- Holds one battery socket at the tail of a spray drone's body, so the pilot can plug in the pack by hand.
- Datum: the deck's top face, at the middle of the holder.
- Socket: an XT90 body, 21 x 10.4 mm in section, lying level with its axis 10 mm above the deck. It is bonded in.
- Deck: 3 mm aluminium with 3.4 mm holes 14.3 mm to each side; M3 x 8 screws come up from below.
- A rubber seal slides over the socket, against the holder's outer face.
- Allow 100 N of push or pull along the socket at every battery change.
- Rain and rinse water may reach it.
- Yearly need: 600.

A plain upright plate does this: 36 mm wide, 19 mm high and 6 mm thick, in anodised 6061-T6. Outline and window are milled from flat bar in one profile, and the two threads are then tapped in a jig.

The window is 21.1 x 10.5 mm, 0.1 mm over the socket each way, which leaves room for a thin bond. The 36 mm width puts each M3 thread about midway in the metal beside the window, with some 2.2 mm on both sides.

A 100 N pull at 10 mm height tips the plate over its 3 mm half thickness. That asks about 170 N of each screw, which 5 mm of engaged thread holds easily.

The model, in FreeCAD:

```python
"""Plug holder."""

import math

import FreeCAD as App
import Part
from FreeCAD import Vector

THREADS = {3: (0.5, 2.5, 3.4), 4: (0.7, 3.3, 4.5), 5: (0.8, 4.2, 5.5)}
XT90 = (21, 10.4, 36)
HOLDER_SIZE = (36, 6, 19)
HOLDER_SCREW_X = 14.3
HOLDER_EYE_Z = 10


def tan(degrees):
    return math.tan(math.radians(degrees))


def edges_along_y(box):
    """The four edges of a box, centred on y = 0, that run along y."""
    return [e for e in box.Edges if abs(e.CenterOfMass.y) < 0.001 and e.BoundBox.YLength > 0.001
            and e.BoundBox.XLength < 0.001 and e.BoundBox.ZLength < 0.001]


def tapped_hole(d, depth, x):
    """A blind thread, with its tap drill two pitches deeper."""
    pitch, drill, _ = THREADS[d]
    floor = depth + 2 * pitch
    thread = Part.makeCylinder(d / 2, depth, Vector(x, 0, 0))
    tap_drill = Part.makeCylinder(drill / 2, floor - depth, Vector(x, 0, depth))
    tip = Part.makeCone(drill / 2, 0, drill / 2 / tan(70), Vector(x, 0, floor))
    return thread.multiFuse([tap_drill, tip]).removeSplitter()


def holder_plate():
    width, thickness, height = HOLDER_SIZE
    plate = Part.makeBox(width, thickness, height, Vector(-width / 2, -thickness / 2, 0))
    plate = plate.makeFillet(4, [e for e in edges_along_y(plate) if e.CenterOfMass.z > height / 2])

    eye_width, eye_height = XT90[0] + 0.1, XT90[1] + 0.1
    eye = Part.makeBox(eye_width, thickness + 2, eye_height,
                       Vector(-eye_width / 2, -thickness / 2 - 1, HOLDER_EYE_Z - eye_height / 2))
    eye = eye.makeFillet(2.2, edges_along_y(eye))
    return plate.cut(eye)


holder = holder_plate()
for x in (-HOLDER_SCREW_X, HOLDER_SCREW_X):
    holder = holder.cut(tapped_hole(3, 6, x))

result = holder
Part.show(result)
```
